- Drives the lead screw of a model tractor's steering from a parallel cross shaft, at twice the shaft's speed.
- Datum: inner face of the ball bearing at the shaft's end; distances run inward along the shaft.
- Shaft: 2.99 mm in diameter with a flat 1.0 mm from its axis. A 4.6 mm shoulder stands at 7.4 mm. The gear fills the space between bearing and shoulder with 0.05 mm of float.
- It may touch only the bearing's inner ring, 4.3 mm in outside diameter.
- Mating pinion: acetal, module 0.8, 13 teeth, profile shift +0.3, on an axis 15.6 mm away. Its teeth lie from 1.1 to 6.2 mm.
- Torque: up to 0.04 N m, in both directions.
- Dry indoor use, 2,000 a year.

Twice the pinion's 13 teeth is 26, and at module 0.8 the standard centre distance is exactly 15.6 mm. The pinion's +0.3 shift, which saves its few teeth from undercut, must be balanced here by −0.3. The tip diameter becomes 21.9 mm.

At 0.04 N m the teeth carry 0.04 ÷ 0.0104 = 3.8 N. A face 2.4 mm wide sees only about 6 MPa, so 6061 is ample. It lies from 3.4 to 5.8 mm, inside the pinion's teeth at both ends, so float never shortens the contact.

The hub is 7.35 mm long. Its bearing end steps down to 4.2 mm, so it rubs on the inner ring alone. A broached D bore, 3.01 mm with its flat at 1.01 mm, takes torque both ways without a screw. The other end is countersunk to guide the shaft in.

The blank is turned, broached and hobbed.

The part in CadQuery (millimetres):

```python
"""Steering gear. The shaft's axis is z; the bearing's inner face, the datum, lies at z = -25.9, and inward is +z."""

import math
import cadquery as cq

FLANGE = 0.6
SHAFT_D = 3
SHAFT_FLAT = 1
LEAD_IN = 0.3
RING_D = 4.2  # shoulders that touch only a bearing's inner ring
BACKLASH = 0.08
STEERING_GEAR = (0.8, 26, -0.3)  # module, teeth, shift
STEERING_GEAR_X, CROSS_SHOULDER_X = (-22.5, -20.1), -18.5
BLOCK_X = 26.5
STEER_RING_X = BLOCK_X - FLANGE - 0.05


def level(z):
    return cq.Workplane("XY", origin=(0, 0, z))


def d_shape(plane, d, flat):
    """A round section with a flat toward +y."""
    x = math.sqrt((d / 2) ** 2 - flat**2)
    return plane.moveTo(-x, flat).threePointArc((0, -d / 2), (x, flat)).close()


def polar(r, angle):
    return r * math.cos(angle), r * math.sin(angle)


def half_tooth(module, teeth, shift, r):
    """Half the angle of an involute tooth at radius r."""
    pitch, alpha = module * teeth / 2, math.radians(20)
    at = math.acos(min(1, pitch * math.cos(alpha) / r))
    thick = module * (math.pi / 2 + 2 * shift * math.tan(alpha)) - BACKLASH
    return thick / (2 * pitch) + math.tan(alpha) - alpha - math.tan(at) + at


def tip_d(module, teeth, shift):
    return module * (teeth + 2 + 2 * shift)


def gear_outline(plane, module, teeth, shift):
    tip = tip_d(module, teeth, shift) / 2
    root = tip - 2.25 * module
    foot = max(root, module * teeth / 2 * math.cos(math.radians(20)))
    step = 2 * math.pi / teeth

    def flank(r, side, k):
        return polar(r, k * step + side * half_tooth(module, teeth, shift, r))

    wire = plane.moveTo(*flank(root, -1, 0))
    for k in range(teeth):
        if foot > root:
            wire = wire.lineTo(*flank(foot, -1, k))
        wire = (
            wire.threePointArc(flank((foot + tip) / 2, -1, k), flank(tip, -1, k))
            .threePointArc(flank(tip, 0, k), flank(tip, 1, k))
            .threePointArc(flank((foot + tip) / 2, 1, k), flank(foot, 1, k))
        )
        if foot > root:
            wire = wire.lineTo(*flank(root, 1, k))
        wire = wire.threePointArc(polar(root, (k + 0.5) * step), flank(root, -1, k + 1))
    return wire.close()


D_BORE = (SHAFT_D + 0.01, SHAFT_FLAT + 0.01)  # diameter, flat
GEAR_MOUTH = SHAFT_D + 2 * LEAD_IN

gear = gear_outline(level(STEERING_GEAR_X[0]), *STEERING_GEAR).extrude(STEERING_GEAR_X[1] - STEERING_GEAR_X[0])
for d, z0, z1 in [
    (RING_D, -STEER_RING_X, -24.3),
    (7, -24.3, -23.4),
    (9.2, -23.4, STEERING_GEAR_X[0]),
    (9.2, STEERING_GEAR_X[1], CROSS_SHOULDER_X),
]:
    gear = gear.union(level(z0).circle(d / 2).extrude(z1 - z0))

# A 90 degree cone into the end face from which the shaft comes
countersink = (
    cq.Workplane("XZ")
    .polyline([(0, CROSS_SHOULDER_X), (GEAR_MOUTH / 2, CROSS_SHOULDER_X), (0, CROSS_SHOULDER_X - GEAR_MOUTH / 2)])
    .close()
    .revolve(360, (0, 0), (0, 1))
)
bore = d_shape(level(-STEER_RING_X), *D_BORE).extrude(CROSS_SHOULDER_X + STEER_RING_X)

result = gear.cut(countersink).cut(bore)
```
